Closes a glider's pressure hull and carries its tail. Millimetres; depths run aft from the hull tube's end, places are (starboard, up) from its axis.

- Tube: 213 outside, 206 bore for 19; 3.1 notch at the keel.
- Tail shell: 207 bore, rim at 13; eight M4 screws at 19.5, equally spaced, 22.5° off the top. It is slotted along the top, and an air bladder inside presses it down with 600 N.
- Boom foot: 54 × 32 at (0, 80), depth 25; M4 at ±20, ±9; M12 × 1 feed-through in its middle.
- Strut flange: depth 61, three M4 on a 40 circle.
- Axis: 8 rod, 14 head seated at 28, M16 × 1.5 plug behind.
- Electronics spine: depth 14, M5 at (±16, 32), (±16, 48).
- M10 × 1 fittings, 26 spanner room: (±58, 36), (68, 4), (28, −56), (−48, −48), (56, −34). M6 anode: (−68, 4). The cap connects it to the emergency release's earth lead, at the spine's screw (16, 48), and to a bonding lead at the strut's screw (0, 20).
- Ballast bottle inside: M3 at (±52, −20), (±73, −20).
- Seawater, 2.0 MPa. 50 yearly.

Nearly everything here is round or drilled along the axis, so I turn it from 6061-T6 billet, mill the rest and hard anodise it. The coating insulates, so I mask the three threads that must conduct: the anode's, the spine's at (16, 48) and the strut's at (0, 20).

A spigot 18 mm long carries two O-rings; their grooves leave 2.8 mm for 3.53 mm cord. A 13 mm band meets tube and shell flush, with a pin for the notch.

A flat end 11 mm thick would see about 1.24 × 2.0 × 96.5² ÷ 11² = 191 MPa in the middle. So the outside is a cone that rises to 47 mm thick at the axis, where the strut needs its seat anyway. A pocket from inside, 43 mm in radius, takes weight out of the cone but leaves metal above for the spine's threads.

The fittings get flat spot faces 26 mm wide, with 16 mm of thread below. The boom's pad is only 11 mm thick, but it lies near the rim. Its M4 holes are blind, with 2.6 mm left under the drill's full width and 1.6 mm under its point. Two walls between the pocket and the spot faces are thinner than the pad: 62.6 − 13 − 43 = 6.6 mm at (28, −56), and 9.5 mm at (56, −34). The sum above doesn't cover them. A pressure test must confirm the whole.

The model, in CadQuery:

```python
"""Aft cap. z runs aft from the spigot's front end, so the hull tube's end is at z = 18; x points to starboard and y up."""

import math
import cadquery as cq


def sin(degrees):
    return math.sin(math.radians(degrees))


def cos(degrees):
    return math.cos(math.radians(degrees))


def polar(r, degrees):
    return r * cos(degrees), r * sin(degrees)


def circle_of(r, count, first=0):
    return [polar(r, first + 360 * k / count) for k in range(count)]


def both_sides(*points):
    return [(side * a, b) for a, b in points for side in (-1, 1)]


def bore(at, way, d, depth, kind="drill", through=False, fine=0):
    """The cutters of a hole from its mouth. kind: drill, flat (flat-bottomed), ream or tap; a blind hole's depth is that of its fit or thread."""
    at, way = cq.Vector(*at), cq.Vector(*way)
    cutters = [cq.Solid.makeCylinder(d / 2, depth, at, way)]
    if kind in ("tap", "ream") and not through:
        # the drill that goes before a tap or a reamer
        if kind == "tap":
            pitch = fine or COARSE[d]
            pilot, beyond = round(d - pitch, 2), 2 * pitch
        else:
            pilot, beyond = round(d - (0.15 if d <= 13 else 0.25), 2), 1
        cutters.append(cq.Solid.makeCylinder(pilot / 2, depth + beyond, at, way))
    return cutters


def holes(points, z, way, d, depth, kind="drill", through=False, fine=0):
    """Like holes along z, with their mouths at that height."""
    return [cutter for x, y in points for cutter in bore((x, y, z), (0, 0, way), d, depth, kind, through, fine)]


def radial(angles, r, z, d, depth, kind="drill", through=False):
    """Like holes toward the z axis, with their mouths at that radius."""
    return [cutter for a in angles for cutter in bore((*polar(r, a), z), (*polar(-1, a), 0), d, depth, kind, through)]


UP, DOWN, CENTRE = 1, -1, [(0, 0)]
TOP = 90
KEEL = 270
COARSE = {2.5: 0.45, 3: 0.5, 4: 0.7, 5: 0.8, 6: 1, 8: 1.25}  # ISO 261 pitches
EDGE_BREAK = 0.4  # on cut edges that a hand meets
GLAND_THREAD = (10, 1)
HULL_R = 106.5
NOSE_L, LONG_TUBE_L, BAY_TUBE_L, BAND = 225, 475, 243, 13
LAND_R = 103
SPIGOT_R, SPIGOT_BORE_R, SPIGOT_L = LAND_R - 0.1, 96.5, 18
GROOVE_R, GROOVE_W, GROOVE_STEPS = 100.2, 4.6, (6.3, 12.9)  # from the shoulder
KEY_PIN = (3, 6)
KEY_PIN_BACK = 0.3
KEY_PIN_SINK = 0.5
PRY_ANGLES, PRY_D, PRY_W = (60, 120, 240, 300), 12, 2.5  # slots for the blades that lever a joint open
FRONT_BAND_X = NOSE_L + LONG_TUBE_L
BAY_X = FRONT_BAND_X + BAND
AFT_BAND_X = BAY_X + BAY_TUBE_L
AFT_TUBE_X = AFT_BAND_X + BAND
TAIL_BAND_X = AFT_TUBE_X + LONG_TUBE_L
COWL_X = TAIL_BAND_X + BAND


def key_pin_hole(shoulder, way):
    """way: from the shoulder into the band."""
    return radial([KEEL], HULL_R, shoulder + way * KEY_PIN_BACK, KEY_PIN[0], KEY_PIN[1] + KEY_PIN_SINK, "ream")


def pry_slots(shoulder, way):
    return holes([polar(SPIGOT_R + 0.2 + PRY_D / 2, angle) for angle in PRY_ANGLES], shoulder, way, PRY_D, PRY_W, "flat")


BOTTLE = (26.6, 130)
BOTTLE_CAP = (20, 10)


def about(centre, points):
    return [(centre[0] + x, centre[1] + y) for x, y in points]


WINDOW_CORNER_R = 7
RING_KEY_HOLE, RING_PRY_SLOTS = key_pin_hole(SPIGOT_L, UP), pry_slots(SPIGOT_L, UP)
RIM_SCREWS, RIM_SCREW_Z = [TOP + 45 * (k + 0.5) for k in range(8)], 6.5  # they hold the slotted shell round and on its seat while the bladder presses it down with 600 N
AFT_CAP_X = TAIL_BAND_X - SPIGOT_L
AFT_CAP_L, AFT_FLOOR, APEX_R, COWL_SEAT_R = 79, 32, 26, 103.2
AFT_POCKET_R, AFT_POCKET_REACH, AFT_POCKET_Z, AFT_BOSS_R = 43, 112, 58, 12  # it lightens the cone, under the spine's foot
COWL_SEAT_Z, SPOT_Z, BOOM_PAD_Z, ROD_SEAT_Z = SPIGOT_L + BAND + 10, 48, 43, 46
AFT_CAP = [(4.5, AFT_FLOOR), (SPIGOT_BORE_R, AFT_FLOOR), (SPIGOT_BORE_R, 0, 1), (SPIGOT_R, 0, 1), (SPIGOT_R, SPIGOT_L), (HULL_R, SPIGOT_L, EDGE_BREAK), (HULL_R, SPIGOT_L + BAND, EDGE_BREAK),
           (COWL_SEAT_R, SPIGOT_L + BAND), (COWL_SEAT_R, COWL_SEAT_Z, 1), (APEX_R, AFT_CAP_L), (4.5, AFT_CAP_L)]
AFT_CAP_GROOVES = [(SPIGOT_L - step, GROOVE_R, GROOVE_W) for step in GROOVE_STEPS]
STEERING_GLAND_AT, POWER_GLAND_AT, BURN_GLAND_AT, ANODE_AT = (-58, 36), (58, 36), (68, 4), (-68, 4)
AIR_AT, DEPTH_PORT_AT, RELIEF_AT, SPOT_D = (28, -56), (-48, -48), (56, -34), 26
AFT_GLANDS = [STEERING_GLAND_AT, POWER_GLAND_AT, BURN_GLAND_AT]
BOOM_ROOT_Z = 80
FOOT = (54, 32, 45)
FOOT_BOLTS = both_sides((20, -9), (20, 9))
SPINE_BOLTS, STRUT_BOLTS = both_sides((16, 32), (16, 48)), circle_of(20, 3, TOP)
VACUUM_THREAD = (16, 1.5)
AFT_SPOTS = holes([*AFT_GLANDS, ANODE_AT, AIR_AT, DEPTH_PORT_AT, RELIEF_AT], AFT_CAP_L, DOWN, SPOT_D, AFT_CAP_L - SPOT_Z, "flat")
AFT_SEAL_SEATS = holes([AIR_AT], SPOT_Z, DOWN, 14, 1.15, "flat") + holes(CENTRE, AFT_CAP_L, DOWN, 21, 1.55, "flat")
AFT_PORTS = holes([*AFT_GLANDS, AIR_AT, DEPTH_PORT_AT, RELIEF_AT], SPOT_Z, DOWN, GLAND_THREAD[0], SPOT_Z - AFT_FLOOR, "tap", True, GLAND_THREAD[1])
AFT_ROD_BORE = holes(CENTRE, AFT_CAP_L, DOWN, VACUUM_THREAD[0] - VACUUM_THREAD[1], AFT_CAP_L - ROD_SEAT_Z, "flat")
AFT_OUTER_TAPS = (holes(CENTRE, AFT_CAP_L, DOWN, VACUUM_THREAD[0], 13, "tap", fine=VACUUM_THREAD[1]) + holes([ANODE_AT], SPOT_Z, DOWN, 6, 9, "tap")
                  + holes(STRUT_BOLTS, AFT_CAP_L, DOWN, 4, 9, "tap") + holes(about((0, BOOM_ROOT_Z), FOOT_BOLTS), BOOM_PAD_Z, DOWN, 4, 7, "tap"))
FEED_THROUGH = (12, 1, BOOM_PAD_Z - AFT_FLOOR)
AFT_ANTENNA_TAP = holes([(0, BOOM_ROOT_Z)], AFT_FLOOR, UP, FEED_THROUGH[0], FEED_THROUGH[2], "tap", True, FEED_THROUGH[1])
AFT_SPINE_TAPS = holes(SPINE_BOLTS, AFT_FLOOR, UP, 5, 12, "tap")
AFT_COWL_TAPS = radial(RIM_SCREWS, COWL_SEAT_R, COWL_X - AFT_CAP_X + RIM_SCREW_Z, 4, 8, "tap")
AFT_BOTTLE_Z, AFT_BOTTLE_L = -20, BOTTLE[1] + BOTTLE_CAP[1]  # the tail's bottle lies across the cap's floor, in two clips between two posts
AFT_CLIP_TAPS, AFT_STOP_TAPS = (holes(both_sides((y, AFT_BOTTLE_Z)), AFT_FLOOR, UP, 3, 7, "tap") for y in (52, AFT_BOTTLE_L / 2 + 3))


def corners(profile):
    """A closed profile with its chamfers drawn out: a third number on a point is a chamfer."""
    points = []
    for before, point, after in zip(profile[-1:] + profile, profile, profile[1:] + profile[:1]):
        if len(point) == 2:
            points.append(point)
            continue
        for other in (before, after):
            share = point[2] / math.dist(point[:2], other[:2])
            points.append((point[0] + (other[0] - point[0]) * share, point[1] + (other[1] - point[1]) * share))
    return points


def drill(body, *patterns):
    """Cuts holes into the body."""
    for pattern in patterns:
        for cutter in pattern:
            body = body.cut(cq.Workplane(obj=cutter))
    return body


def cut_grooves(body, grooves):
    """Grooves round z, each by its middle, root radius and width."""
    for z, root, width in grooves:
        body = body.cut(cq.Workplane("XY", origin=(0, 0, z - width / 2)).circle(root + 8).circle(root).extrude(width))
    return body


def boom_pad():
    return (
        cq.Workplane("XY", origin=(0, BOOM_ROOT_Z + FOOT[1] / 2 - 0.5, BOOM_PAD_Z))
        .rect(FOOT[0] + 1, 2 * FOOT[1])
        .extrude(AFT_CAP_L)
        .edges("|Z")
        .fillet(7)
    )


def aft_pocket():
    """A sector that reaches so many degrees to both sides of the keel, round the central boss."""
    first, last = KEEL - AFT_POCKET_REACH, KEEL + AFT_POCKET_REACH
    return (
        cq.Workplane("XY")
        .moveTo(*polar(AFT_POCKET_R, first))
        .threePointArc(polar(AFT_POCKET_R, KEEL), polar(AFT_POCKET_R, last))
        .lineTo(*polar(AFT_BOSS_R, last))
        .threePointArc(polar(AFT_BOSS_R, KEEL), polar(AFT_BOSS_R, first))
        .close()
        .extrude(AFT_POCKET_Z)
        .edges("|Z")
        .fillet(WINDOW_CORNER_R)
    )


cap = cq.Workplane("XZ").polyline(corners(AFT_CAP)).close().revolve(360, (0, 0, 0), (0, 1, 0))
cap = cut_grooves(cap, AFT_CAP_GROOVES)
cap = cap.cut(boom_pad()).cut(aft_pocket())
cap = drill(cap, AFT_SPOTS, AFT_SEAL_SEATS, AFT_PORTS, AFT_ROD_BORE, AFT_OUTER_TAPS, AFT_ANTENNA_TAP, AFT_SPINE_TAPS, AFT_CLIP_TAPS, AFT_STOP_TAPS, AFT_COWL_TAPS, RING_KEY_HOLE, RING_PRY_SLOTS)

result = cap
```
